Each of these shapes the light of four LEDs in a floodlight into an even beam 45 to 65° wide; six go into a light, so 120,000 a year. Taking the face of the circuit board and the centre of the group as datum, the LEDs sit in a square at 29.5 mm pitch, an M3 thread in the floor behind lies at the centre, and the 1 mm board has two 2.6 mm holes 10 mm either side of it, on a line parallel to the LED rows. Neighbouring groups follow at 59 mm, the front glass is 12.5 mm above the board, and the board may reach 85 °C.

Four optics on one flange need one screw and keep their pitch by themselves. I mould them in clear polycarbonate, which stands 85 °C.

Each LED sits in a pocket 5.4 mm wide at the board and 4.7 mm deep. Light that leaves sideways meets a curved cup, which widens from 7 to 16.2 mm and reflects it forward. A shallow dome above gathers the middle of the beam. I expect about 55°, to be tested.

The hollow round the cup leaves side walls of 1.3 to 1.7 mm, and the optic is 5.5 mm thick at its centre, which limits sink and cooling time. The whole is 10.3 mm high and clears the glass by 2.2 mm.

The flange is 58.2 mm square and 1.5 mm thick, leaving 0.8 mm to the next one. Two 2.4 mm pegs locate it. At 0.9 mm long they stop short of the board's back.

The model, in FreeCAD:

```python
"""Lens. 2 x 2 lenses on one flange, which lies on the board at z = 0."""

import math

import FreeCAD as App
import Part
from FreeCAD import Vector

LED_PITCH = 29.5
LENS_H, LENS_FLANGE, LENS_BASE, LENS_TOP, LENS_WALL, TROUGH = 10.3, 1.5, (24, 25), (18.5, 20), 1.3, 1.3
CUP_R, CUP_H, CUP_BULGE = (3.5, 8.1), LENS_H - TROUGH - LENS_WALL, 0.45  # the cup reflects the LED's side light into a beam of 55 degrees
LED_POCKET_R, LED_POCKET_H = 2.7, 4.7
PEG_D, PEG_AT = 2.4, [(-10, 0), (10, 0)]
BOARD_T = 1
DOME_R, DOME_H = 6, TROUGH + 0.1


def rounded_rect(width, height, r, z):
    x, y = width / 2 - r, height / 2 - r
    arcs = [
        Part.makeCircle(r, Vector(cx, cy, z), Vector(0, 0, 1), 90 * i, 90 * (i + 1))
        for i, (cx, cy) in enumerate([(x, y), (-x, y), (-x, -y), (x, -y)])
    ]
    edges = []
    for i, arc in enumerate(arcs):
        edges.append(Part.makeLine(arcs[i - 1].Vertexes[-1].Point, arc.Vertexes[0].Point))
        edges.append(arc)
    return Part.Wire(edges)


def tapered_block(width, height, r, z, length, taper):
    """A rounded block from z to z + length, which narrows by taper degrees."""
    inset = abs(length) * math.tan(math.radians(taper))
    return Part.makeLoft(
        [
            rounded_rect(width, height, r, z),
            rounded_rect(width - 2 * inset, height - 2 * inset, r - inset, z + length),
        ],
        True,
        True,
    )


# a trough, in which the dome stands
trough = tapered_block(LENS_TOP[0] - 3, LENS_TOP[1] - 5, 3, LENS_H, -TROUGH, 25)
sphere_r = (DOME_R**2 + DOME_H**2) / (2 * DOME_H)
dome = Part.makeSphere(
    sphere_r,
    Vector(0, 0, LENS_H - 0.1 - sphere_r),
    Vector(0, 0, 1),
    math.degrees(math.asin((sphere_r - DOME_H) / sphere_r)),
    90,
    360,
)
cell = Part.makeLoft(
    [rounded_rect(*LENS_BASE, 2.5, LENS_FLANGE), rounded_rect(*LENS_TOP, 1.5, LENS_H)],
    True,
    True,
)
cell = cell.cut(trough).fuse(dome)

# air round the cup and the LED
cup_foot, cup_rim = Vector(CUP_R[0], 0, 0), Vector(CUP_R[1], 0, CUP_H)
chord = cup_rim - cup_foot
cup_middle = (cup_foot + cup_rim) * 0.5 + Vector(chord.z, 0, -chord.x).normalize() * CUP_BULGE
cup_side = Part.Arc(cup_foot, cup_middle, cup_rim).toShape()
cup_inside = Part.makePolygon(
    [
        cup_rim,
        Vector(0, 0, CUP_H),
        Vector(0, 0, LED_POCKET_H),
        Vector(LED_POCKET_R - 0.2, 0, LED_POCKET_H),
        Vector(LED_POCKET_R, 0, 0),
        cup_foot,
    ]
)
cup = Part.Face(Part.Wire([cup_side] + cup_inside.Edges)).revolve(Vector(0, 0, 0), Vector(0, 0, 1), 360)
hollow = tapered_block(LENS_BASE[0] - 2 * LENS_WALL, LENS_BASE[1] - 2 * LENS_WALL, 3, 0, CUP_H, 14.5).cut(cup)

grid = [Vector(x * LED_PITCH / 2, y * LED_PITCH / 2, 0) for x in (-1, 1) for y in (-1, 1)]
pegs = [Part.makeCylinder(PEG_D / 2, BOARD_T - 0.1, Vector(x, y, 0), Vector(0, 0, -1)) for x, y in PEG_AT]


# the feet of the four cells, without the flange's rim and its centre hole
def is_cell_foot(edge):
    c = edge.CenterOfMass
    return abs(c.z - LENS_FLANGE) < 0.1 and 1 < max(abs(c.x), abs(c.y)) < LED_PITCH - 1.5


side = 2 * LED_PITCH - 0.8
lens = Part.makeBox(side, side, LENS_FLANGE, Vector(-side / 2, -side / 2, 0))
lens = lens.makeFillet(2, [e for e in lens.Edges if abs(e.CenterOfMass.z - LENS_FLANGE / 2) < 0.01])
lens = lens.cut(Part.makeCylinder(1.7, LENS_FLANGE + 2, Vector(0, 0, -1)))
lens = lens.fuse([cell.translated(p) for p in grid])
lens = lens.makeFillet(0.5, [e for e in lens.Edges if is_cell_foot(e)])
lens = lens.cut([hollow.translated(p) for p in grid])
lens = lens.fuse(pegs)

result = lens
Part.show(result)
```
